- Job: brings a robot's wrist drive from a long shaft outside a gear housing to a spur wheel inside it.
- Datum: front side of the rear bearing, positive toward the front.
- Bearings: two, 20 × 37 × 9 mm, at −9 to 0 and at 63 to 72 mm. Their outer rings may slide.
- Lip seal: 20 × 30 × 7 mm, from −20 to −13 mm.
- Drive: a sliding sleeve from −65.5 to −29.5 mm, with an involute spline of module 0.6, 23 teeth and 20° pressure angle. It needs 0.5 mm of float.
- Wheel: module 1.5, 88 teeth, 20°, from 4 to 20 mm, axis 82.5 mm away.
- A second wheel on that axis, 135 mm across, turns freely from 30 to 46 mm and must not be touched.
- Load: 18 N m at peak, both ways, up to 6,900 rpm, in oil.
- Yearly need: 1,500.

With 82.5 mm between axes and 88 teeth on the wheel, the pinion gets 22 teeth, 36 mm over the tips. That is little more than the shaft, so gear, journals and spline are one piece, turned and hobbed from pre-hardened bar.

Sizes step down to the rear: 20 mm for bearing and seal, then 15 mm over the spline. The rear bearing is pressed on from that end, with 0.01 mm of interference, and the seal and the sleeve slide on after it. The spline runs out into a 12 mm relief groove, the weakest section, which sees about 53 MPa at 18 N m.

Between teeth and front bearing the shaft is 25 mm thick. It passes the free wheel with 2.5 mm to spare. The teeth are 19 mm wide and overlap their wheel at both ends.

The seal rubs at 7 m/s, so the surface is induction-hardened from the seal's track through to the teeth. The journals are ground.

The model, in CadQuery:

```python
"""A5 pinion, along Z from the rear end of its spline toward the front; the brief's datum, the front side of the rear bearing, is at z = 64."""

import math
import cadquery as cq


class Gear:
    def __init__(self, module, teeth, start, width, backlash=0.06):  # backlash: off each tooth
        self.module = module
        self.teeth = teeth
        self.start = start
        self.width = width
        self.backlash = backlash


def polar(radius, angle):
    return radius * math.cos(math.radians(angle)), radius * math.sin(math.radians(angle))


SNUG = 0.01
B_6904_BORE, B_6904_WIDTH = 20, 9
SPLINE, HOB_RELIEF_D = Gear(0.6, 23, 0, 22), 12  # involute, 15 over its teeth


def tip_d(gear):
    return gear.module * (gear.teeth + 2)


A5_PINION_TEETH = Gear(1.5, 22, 67, 19)
A5_PINION = [
    (tip_d(SPLINE), 35),
    (B_6904_BORE + SNUG, 29),
    (25, A5_PINION_TEETH.start - 64),
    (tip_d(A5_PINION_TEETH), A5_PINION_TEETH.width),
    (25, 127 - A5_PINION_TEETH.start - A5_PINION_TEETH.width),
    (B_6904_BORE + SNUG, B_6904_WIDTH),
]


def stepped(steps, edge):
    """The (radius, z) points along steps, with a chamfer on each free corner."""
    points, z = [], 0
    for k, (d, length) in enumerate(steps):
        before, after = (
            edge if not 0 <= j < len(steps) else max(min(edge, (d - steps[j][0]) / 4), 0)
            for j in (k - 1, k + 1)
        )
        points += [(d / 2 - before, z), (d / 2, z + before), (d / 2, z + length - after), (d / 2 - after, z + length)]
        z += length
    return list(dict.fromkeys(points))


def half_tooth(gear, radius):
    """Half the angle of an involute tooth at a radius, in degrees."""
    pressure = math.radians(20)
    pitch = gear.module * gear.teeth / 2
    roll = math.acos(min(pitch * math.cos(pressure) / radius, 1))
    return math.degrees(
        math.pi / 2 / gear.teeth - gear.backlash / 2 / pitch
        + math.tan(pressure) - pressure - math.tan(roll) + roll
    )


def tooth_gaps(gear):
    """The gaps between involute teeth, to cut from a blank."""
    pitch, step = gear.module * gear.teeth / 2, 360 / gear.teeth
    root, tip = pitch - 1.25 * gear.module, pitch + 1.1 * gear.module
    foot = max(pitch * math.cos(math.radians(20)), root)
    middle = (foot + tip) / 2

    def flank(r, side):
        return polar(r, step / 2 + side * (step / 2 - half_tooth(gear, r)))

    foot_angle = step / 2 - half_tooth(gear, foot)
    gap = (
        cq.Workplane("XY", origin=(0, 0, gear.start))
        .moveTo(*flank(foot, 1))
        .threePointArc(flank(middle, 1), flank(tip, 1))
        .threePointArc(polar(tip, step / 2), flank(tip, -1))
        .threePointArc(flank(middle, -1), flank(foot, -1))
        .lineTo(*polar(root, step / 2 - foot_angle))
        .lineTo(*polar(root, step / 2 + foot_angle))
        .close()
        .extrude(gear.width)
        .val()
    )
    return cq.Workplane("XY").polarArray(0, 0, 360, gear.teeth).eachpoint(lambda loc: gap.moved(loc))


length = sum(width for _, width in A5_PINION)
blank = (
    cq.Workplane("XZ")
    .polyline(stepped(A5_PINION, 0.8) + [(0, length), (0, 0)])
    .close()
    .revolve(360, (0, 0, 0), (0, 1, 0))
)
hob_relief = (
    cq.Workplane("XY", origin=(0, 0, SPLINE.width))
    .circle(HOB_RELIEF_D)
    .circle(HOB_RELIEF_D / 2)
    .extrude(35 - SPLINE.width)
)

result = blank.cut(hob_relief).cut(tooth_gaps(A5_PINION_TEETH)).cut(tooth_gaps(SPLINE))
```
